Seal the flat lid under the foot of a robot arm that is hosed down and stands among grinding dust.

- The foot's opening is Ø124. Around it runs a rebate of Ø132, 1.0 mm deep when the lid is screwed home.
- The lid is 1.5 mm aluminium sheet, held by six M3 screws on Ø138. It must not bow between them.
- The lid rests metal to metal outside the rebate.
- Protection is to IP66, at 0 to 45 °C. The joint is static and is opened only for repair.
- Needed: 500 a year.

With screws about 70 mm apart on thin sheet, a hard rubber seal could lift the lid between them. Closed-cell foam seals at low pressure and does not soak up water.

I make the ring 1.5 mm thick. The lid stops on metal with 1.0 mm of room, so the foam is always squeezed by a third, however hard the screws are tightened.

The ring runs from Ø124.4 to Ø131.4. That leaves 0.2 mm at the opening and 0.3 mm at the rebate's wall, so it drops in without folding, and 3.5 mm of sealing width. It lies wholly inside the screw circle and needs no holes. Laser cutting from sheet avoids a die at this volume.

CAD program (FreeCAD, mm):

```python
"""Lid gasket. Foam in a rebate inside the lid's screws"""

import FreeCAD as App
import Part
from FreeCAD import Vector

FOAM_T = 1.5
FOOT_OPENING = 124
LID_SEAL_D = 132

bore = FOOT_OPENING + 0.4
d = LID_SEAL_D - 0.6

result = Part.makeCylinder(d / 2, FOAM_T).cut(Part.makeCylinder(bore / 2, FOAM_T))
Part.show(result)
```
